This is the moving knuckle of a folding arm on a spraying aircraft. Datum is the middle of the joint's face; x runs outward along the arm, z up, y to the left looking outward.

- Inboard is a round half, 44.9 mm across, with a fork 13 mm wide centred on z = 0. Its upright 5 mm pin stands at x -6.5, y -16. The arm folds 120 degrees, clockwise from above.
- A locking sleeve of 45 mm bore slides over the joint. Its lip pulls inward on a cone from 44.9 mm diameter at x 10 to 43 at x 12.
- A barrel, 43 mm outside and 40.05 inside, starts at x 12 and must stay on for good. It has a 3.1 mm hole underneath at x 24.
- The arm's 40 mm tube sits in that barrel and stops at x 36.
- Leads pass through the middle, with a plug 17.6 mm across its corners.

Lift bends the joint upward with 44 N m. Spray and dust get in. We need 3,000 a year.

Most of this part is round about the arm's axis, so it is turned from 6061-T6 bar, and the tongue is then milled. Anodising protects it from spray.

- **Tongue.** It is 12.8 mm thick for the 13 mm fork, with a 3.5 mm radius at its root. The pin hole is 5.2 mm. That play lets the faces shut before the pin bears.
- **Mitre.** Above and below the tongue the face slopes back at 30 degrees, so this half can lie against the inner one at 120 degrees.
- **Cone.** It follows the sleeve's lip, from 44.9 down to 43 mm.
- **Stub.** It is 40.13 mm across, a press fit in the barrel, and a cross pin from below secures it. Its end at x 36 stops the tube. Bored to 33 mm, it sees about 42 N m / 3,440 mm³ = 12 MPa, leaving out the pin hole.
- **Lead bore.** 22 mm passes the plug.

The model, in CadQuery:

```python
"""Outer hinge. The outer half's knuckle: tongue, pilot, the cone for the sleeve's lip, and a stub that the tube's end stops on."""

import math
import cadquery as cq

FOLD = 120
HINGE_D, PILOT_D, TRACK_D, CLAMP_BORE, LEAD_BORE = 47, 44.9, 43, 40.05, 22
OUTER_L = 96
OUTER_SEAT = 60
PIN_Y = -16
PIN_D = 5
PIN_PLAY = 0.2
KNUCKLE_R = 6.5
TONGUE_W = 12.8
TONGUE_ROOT_R = 3.5
CONE_FROM = 10
CONE_TO = 12
STUB_PRESS = 0.08
STUB_BORE = 33
STUB_BORE_FROM = 16
STUB_PIN_X = 24
STUB_PIN_D = 3


def tan(degrees):
    return math.tan(math.radians(degrees))


def turned(profile):
    """Revolves a profile of (radius, length) points about the X axis."""
    return cq.Workplane("XY").polyline([(x, r) for r, x in profile]).close().revolve(360, (0, 0, 0), (1, 0, 0))


R_PILOT = PILOT_D / 2
R_TRACK = TRACK_D / 2
R_LEAD = LEAD_BORE / 2
STUB_END, R_STUB = OUTER_L - OUTER_SEAT, (CLAMP_BORE + STUB_PRESS) / 2
OUTER_OUTSIDE = [(R_STUB - 0.4, STUB_END), (R_STUB, STUB_END - 1.5), (R_STUB, CONE_TO), (R_TRACK, CONE_TO), (R_PILOT, CONE_FROM), (R_PILOT, -2 * KNUCKLE_R)]
OUTER_INSIDE = [(STUB_BORE / 2, STUB_END), (STUB_BORE / 2, STUB_BORE_FROM), (R_LEAD, STUB_BORE_FROM)]
PIN_AT = (-KNUCKLE_R, PIN_Y)
MITRE_START = PIN_Y + KNUCKLE_R * tan(FOLD / 2 - 45)  # the mitre lets the outer half lie against the inner one when folded
MITRE_END = ((HINGE_D + MITRE_START) * tan(FOLD - 90), -HINGE_D)


def tongue_outline():
    """The tongue and the face beside it, seen from above."""
    root = PIN_Y + KNUCKLE_R - 0.5
    tip = -2 * KNUCKLE_R + 0.5
    low = PIN_Y - KNUCKLE_R - 0.5
    return (
        cq.Sketch()
        .polygon([(0, HINGE_D), (0, root), (tip, root), (tip, low), (OUTER_L, low), (OUTER_L, HINGE_D), (0, HINGE_D)])
        .vertices("<X")
        .fillet(KNUCKLE_R - 0.5)
        .reset()
        .vertices(cq.selectors.NearestToPointSelector((0, root, 0)))
        .fillet(TONGUE_ROOT_R)
        .reset()
    )


p = turned([*OUTER_OUTSIDE, (R_LEAD, -2 * KNUCKLE_R), *OUTER_INSIDE[::-1]])
p = p.intersect(cq.Workplane("XY").placeSketch(tongue_outline()).extrude(HINGE_D, both=True))

for side in (-1, 1):
    cheek = (
        cq.Workplane("XY", origin=(0, 0, side * TONGUE_W / 2))
        .polyline([(0, HINGE_D), (0, MITRE_START), MITRE_END, (-HINGE_D, -HINGE_D), (-HINGE_D, HINGE_D)])
        .close()
        .extrude(side * HINGE_D)
    )
    p = p.cut(cheek)

p = p.cut(cq.Workplane("XY").center(*PIN_AT).circle((PIN_D + PIN_PLAY) / 2).extrude(HINGE_D, both=True))
p = p.cut(cq.Workplane("XY").center(STUB_PIN_X, 0).circle((STUB_PIN_D - 0.02) / 2).extrude(-HINGE_D))

result = p
```
